Each roller of a heavy omnidirectional wheel turns on a fixed hardened sleeve, held between two aluminium lugs. The pin through the sleeve holds it there.

- Sleeve: 264 mm long, bore 20 mm. Shims fill the gap to the lugs.
- Lugs: 18 mm thick, inner faces 264.5 mm apart, with 20 mm holes in line.
- The pin must clamp lugs and sleeve together with 40 to 50 kN.
- The roller loads either end across the pin with up to 50 kN, or 61 kN when the payload is 80 mm off centre.
- Behind each lug is a pocket 50 mm wide. The pin goes in along its axis from one side and must come out again to change a roller.
- Wet floors and dust occur.
- 64 per platform, 384 a year.

The pin works as a long bolt that also carries shear. At each lug, 61 kN on a 19.94 mm shank is 195 MPa.

An M16 x 1.5 thread tightened to 150 N m gives about 47 kN of clamping. The weakest section is the 13.6 mm relief behind the thread, at 323 MPa, so I use quenched and tempered 42CrMo4. The head is 32 mm across and presses on the aluminium with 96 MPa.

The shank ends 4 mm inside the far lug's outer face, so the nut clamps the lug and never the shoulder. Between its two ends the shank is reduced to 19.4 mm. It then bears only near the sleeve's ends, slides in easily, and needs grinding over two short lengths.

A 10 mm hexagon socket fits the narrow pocket better than a spanner on the head would. The pin is turned between collet and centre, then blackened. Blackening alone won't keep rust off on wet floors, and with only 0.06 mm of play a rusted pin would seize in lugs and sleeve. So I have the shank coated with waterproof grease before it goes in, at first fitting and at each roller change. Some grease is pushed out at the far lug: wipe the thread and the nut's seat clean before the nut goes on, or 150 N m will clamp with more than 50 kN.

CAD program (build123d, mm):

```python
"""Roller pin."""

from functools import cache
from build123d import *

ROLLER_HALF = 128
CORE_HALF = ROLLER_HALF + 0.5
THRUST_WASHER = (35.2, 54, 1.5)
ROLLER_PLAY = 0.5
THRUST_RING_T = 2
LUG_IN = CORE_HALF + THRUST_RING_T + THRUST_WASHER[2] + ROLLER_PLAY / 2  # faces of a disc's lug, along the pin
LUG_OUT = LUG_IN + 18
PIN_D, PIN_HEAD_D, PIN_HEAD_H, PIN_SOCKET, PIN_SOCKET_DEPTH = 20, 32, 7, 10, 6
PIN_SHOULDER = LUG_OUT - 4
PIN_END = LUG_OUT + 18
PIN_THREAD = 16
PIN_RELIEF = 3
LOW = (Align.CENTER, Align.CENTER, Align.MIN)
CUT = Mode.SUBTRACT


def outline(*points):
    area = sum(a[0] * b[1] - b[0] * a[1] for a, b in zip(points, points[1:] + points[:1]))
    Polygon(*(points if area > 0 else points[::-1]), align=None)


def rod(at, way, d, length, mode=Mode.ADD):
    with Locations(Plane(at, z_dir=way)):
        Cylinder(d / 2, length, align=LOW, mode=mode)


def turned(*points):
    """A solid of revolution about z, from (diameter, z) points."""
    with BuildSketch(Plane.XZ) as section:
        outline(*[(d / 2, z) for d, z in points])
    revolve(section.sketch, Axis.Z)


def blind_hole(at, way, d, depth):
    rod(at, way, d, depth, CUT)
    with Locations(Plane(Vector(at) + Vector(way) * depth, z_dir=way)):
        Cone(d / 2, 0, 0.3 * d, align=LOW, mode=CUT)


PIN_SHANK_D, PIN_RELIEF_D = PIN_D - 0.06, PIN_THREAD - 2.4
PIN_TOP = LUG_OUT + PIN_HEAD_H
PIN_LAND = 99
PIN_WAIST = [(PIN_SHANK_D, PIN_LAND), (PIN_D - 0.6, PIN_LAND - 3), (PIN_D - 0.6, 3 - PIN_LAND), (PIN_SHANK_D, -PIN_LAND)]  # it bears only at the sleeve's ends


@cache
def make_roller_pin():  # fitted with waterproof grease on its shank, and none on its thread
    with BuildPart() as p:
        turned((0, PIN_TOP), (PIN_HEAD_D - 2, PIN_TOP), (PIN_HEAD_D, PIN_TOP - 1), (PIN_HEAD_D, LUG_OUT), (PIN_SHANK_D - 0.6, LUG_OUT), (PIN_SHANK_D - 0.6, LUG_OUT - 2), (PIN_SHANK_D, LUG_OUT - 2),
               *PIN_WAIST, (PIN_SHANK_D, 0.5 - PIN_SHOULDER), (PIN_SHANK_D - 1, -PIN_SHOULDER), (PIN_RELIEF_D, -PIN_SHOULDER), (PIN_RELIEF_D, -PIN_SHOULDER - PIN_RELIEF), (PIN_THREAD, -PIN_SHOULDER - PIN_RELIEF),
               (PIN_THREAD, 1.2 - PIN_END), (PIN_THREAD - 2.4, -PIN_END), (0, -PIN_END))
        blind_hole((0, 0, PIN_TOP), (0, 0, -1), PIN_SOCKET, PIN_SOCKET_DEPTH + 3)
        with BuildSketch(Plane.XY.offset(PIN_TOP)):
            RegularPolygon(PIN_SOCKET / 2 + 0.05, 6, major_radius=False)
        extrude(amount=-PIN_SOCKET_DEPTH, mode=CUT)
    return p.part


result = make_roller_pin()
```
